Twelve coils of a servo motor must be joined into three phases behind the stator. Positions are from the motor axis, seen from behind, x right and y up.

- Each coil ends in two wires, 1.76 mm thick. Those of the top coil stand at (9.05, 52.16) and (-12.69, 68.54); the rest repeat every 30°.
- Three socket pins, 2.5 mm thick, stand at (-1.8, 72.4), (5.5, 72.4) and (12.8, 72.4).
- Wires and pins reach 3 mm behind the coil spools, on which this part rests.
- Neighbouring coils go in series, two such pairs in parallel, and the phases meet in a star.
- A phase carries 23.6 A, and 80 A for 3 s; a coil carries half.
- A 12 mm cable channel centred on (-12.5, 78.8) stays open.
- Casting resin, 158 mm outside and 96 mm in the bore, must cover the part.
- 12,000 a year.

Twenty-four wire ends and three pins in fixed places suit a printed board: the tracks make every joint the same way, and all are soldered from one side. FR4 also insulates the crossings.

A bare board joins nothing, so this one is made with four layers of copper, each 0.105 mm thick: one for each phase and one for the star, with the links between neighbouring coils along the rim on all four. The model gives the outline and the holes. The tracks are etched to this list, which counts the coils anticlockwise from the top one:

- Links: the outer ends of coils 1 and 2, 3 and 4, 5 and 6, 7 and 8, 9 and 10, 11 and 12.
- Pin at x = 12.8: the inner ends of 1 and 8.
- Pin at x = 5.5: the inner ends of 4 and 9.
- Pin at x = -1.8: the inner ends of 5 and 12.
- Star: the inner ends of 2, 3, 6, 7, 10 and 11.

Linked at their outer ends, neighbours work in opposite senses, as the rotor's ten poles require.

The track to each pair of coils is 10 mm wide, and the 14.8 mm between the two circles of wire holes has room for that. By the usual chart for inner tracks, its 1.05 mm² warms by about 7 K under a coil's steady 11.8 A. The usual 0.035 mm of copper would warm by some 40 K, too much for FR4 cast in with hot coils. 40 A for 3 s on all four layers give some 420 J per metre of track, which warm the thick copper and the board around it by about 8 K more. Only the first 6 mm or so from each pin carry a phase's whole 23.6 A, and so short a piece passes its heat on to the track.

The board is a ring 154 mm outside and 99 mm inside. That leaves 2 mm of resin round its rim and 1.5 mm at its bore. The innermost holes still have 2.4 mm of board beside them.

At 2 mm thick it leaves 1 mm of each wire standing out for the solder. The holes are plated through, which ties each wire and pin to its layers. Wire holes are 2.0 mm and pin holes 2.7 mm after plating, about 0.2 mm over what they take, so the ring drops over all 24 wire ends at once.

A round notch of 7 mm radius in the rim keeps the board 1 mm clear of the cable channel.

The model, in build123d:

```python
"""Connection ring."""

import math
from build123d import *

SHEET_T = 0.5
SHEETS = 190
STACK = SHEET_T * SHEETS
SLOTS = 12
TOOTH_W = 14
TOOTH_FOOT = 50.2
TOOTH_ROOT = 70.5
FORMER_PLAY = 0.05
FORMER_WALL = 1
FORMER_DRAFT = 0.5
CHEEK_T = 1
CHEEK_H = 14.5
WIRE_PITCH = 1.82
LAYER_RISE = 1
LAYERS = (range(0, 10), range(9, 0, -1), range(1, 10))  # places of the wire along the tooth; a turn leads from each to the next: 27 turns
RING_OD = 154
RING_ID = 99
RING_T = 2
PLUG_X = 5.5
PLUG_PITCH = 7.3
COIL_HOLE, PHASE_HOLE, PHASE_PADS, TAIL_OUT = 2, 2.7, [(PLUG_X + k * PLUG_PITCH, 72.4) for k in (-1, 0, 1)], 1
CHANNEL_XY, CHANNEL_D = (-12.5, 78.8), 12  # way past the resin for the brake's leads with their plug
BOTTOM = (Align.CENTER, Align.CENTER, Align.MIN)


def slope(length, angle):
    return length * math.tan(math.radians(angle))


FORMER_H = TOOTH_ROOT - TOOTH_FOOT - 2 * FORMER_PLAY
WINDOW_W = TOOTH_W + 2 * FORMER_PLAY
FORMER_W = WINDOW_W + 2 * (slope(FORMER_H / 2, FORMER_DRAFT) + FORMER_WALL)


def coil_runs():
    """The straight runs of one coil, in the order of winding. The turns cross over at the front; both ends stand out at the rear."""
    first, foot = (FORMER_W + WIRE_PITCH) / 2, TOOTH_FOOT + FORMER_PLAY + CHEEK_T + WIRE_PITCH / 2
    spots = [(first + k * WIRE_PITCH, foot + i * WIRE_PITCH, k) for k, layer in enumerate(LAYERS) for i in layer]
    rear, runs = STACK + FORMER_PLAY, []
    for (u, v, k), (next_u, next_v, next_k) in zip(spots, spots[1:]):
        front = -FORMER_PLAY - LAYER_RISE * (k + next_k)
        runs += [[Vector(u, v, rear), Vector(u, v, front)], [Vector(-next_u, next_v, front), Vector(-next_u, next_v, rear)]]
    tail = Vector(0, 0, CHEEK_H + RING_T + TAIL_OUT - FORMER_PLAY)
    runs[0][0], runs[-1][1] = runs[0][0] + tail, runs[-1][1] + tail
    return runs


def coil_ends():
    """Start and finish of each coil."""
    runs = coil_runs()
    return [[tuple(p.rotate(Axis.Z, 360 * k / SLOTS))[:2] for p in (runs[0][0], runs[-1][1])] for k in range(SLOTS)]


def ring_outline(z=0):
    with BuildSketch(Plane.XY.offset(z)) as outline:
        Circle(RING_OD / 2)
        Circle(RING_ID / 2, mode=Mode.SUBTRACT)
        with Locations(CHANNEL_XY):
            Circle(CHANNEL_D / 2 + 1, mode=Mode.SUBTRACT)
    return outline.sketch


def solder_holes(z, depth):
    with BuildPart() as holes:
        for places, d in (([p for ends in coil_ends() for p in ends], COIL_HOLE), (PHASE_PADS, PHASE_HOLE)):
            with Locations(*[(x, y, z) for x, y in places]):
                Cylinder(d / 2, depth, align=BOTTOM)
    return holes.part


with BuildPart() as board:  # its four layers of 0.105 mm copper lie within the thickness and are not drawn; holes are as plated
    extrude(ring_outline(), amount=RING_T)
    add(solder_holes(0, RING_T), mode=Mode.SUBTRACT)

result = board.part
```
